We need 400 a year of a post that anchors the track tensioners on a stair climber, one in each track beam. It stands between two side plates, 52 mm apart face to face; one is steel, the other aluminium, and both have a 6.6 mm hole on the post's axis. Outside each plate lies a tensioner bar. An M6 × 20 screw comes through bar and plate from each side and reaches 12 mm into the gap. Each bar pushes with 1.5 kN along the beam, square to the post, and mustn't creep.

From the post's axis, the top of a beam tube lies 7.6 mm below, and the idler wheel's rim comes as near as 10.4 mm in front. Mud and water get in.

The post has to let both screws be pulled up hard without drawing the plates together, because friction takes most of the bars' push. An M6 at about 9 kN, with friction of 0.15, grips 1.35 kN where the bar lies on the plate. The face between plate and post adds nothing I can count on, as the push reaches the post only through the screw. So friction alone is 0.15 kN short of the 1.5, and a bar could creep until the slack in the holes is used up. Before the screws are pulled up, each bar must therefore be pushed along the beam, the way its load will push it, until its screw bears in the holes of both bar and plate. Even the whole 1.5 kN would then press a 3 mm plate at only 83 MPa.

A diameter of 12 leaves 1.6 mm to the tube and 4.4 to the wheel. The end faces keep 62 mm² after their chamfers, so the clamp presses at 145 MPa, which the aluminium plate bears.

I turn it from C45 to 52 mm long and zinc-plate it. A 5 mm hole goes right through and is tapped M6 for 18 mm from each end, so the screws have 6 mm to spare.

The part in FreeCAD (millimetres):

```python
"""Anchor post."""

import FreeCAD as App
import Part
from FreeCAD import Vector

BEAM_GAP = 52
ANCHOR_D = 12
ANCHOR_DEPTH = 18


def ring_profile(od, bore, length, c=0.5):
    r, b = od / 2, bore / 2
    return [(b + c, 0), (r - c, 0), (r, c), (r, length - c), (r - c, length), (b + c, length), (b, length - c), (b, c)]


def anchor_post_profile():
    """M6 in each end."""
    *rim, last = ring_profile(ANCHOR_D, 6, BEAM_GAP, 0.4)
    return rim + [(3, BEAM_GAP - ANCHOR_DEPTH), (2.5, BEAM_GAP - ANCHOR_DEPTH), (2.5, ANCHOR_DEPTH), (3, ANCHOR_DEPTH), last]


profile = anchor_post_profile()

points = [Vector(x, 0, z) for x, z in profile]
face = Part.Face(Part.makePolygon(points + points[:1]))

result = face.revolve(Vector(0, 0, 0), Vector(0, 0, 1), 360)
Part.show(result)
```
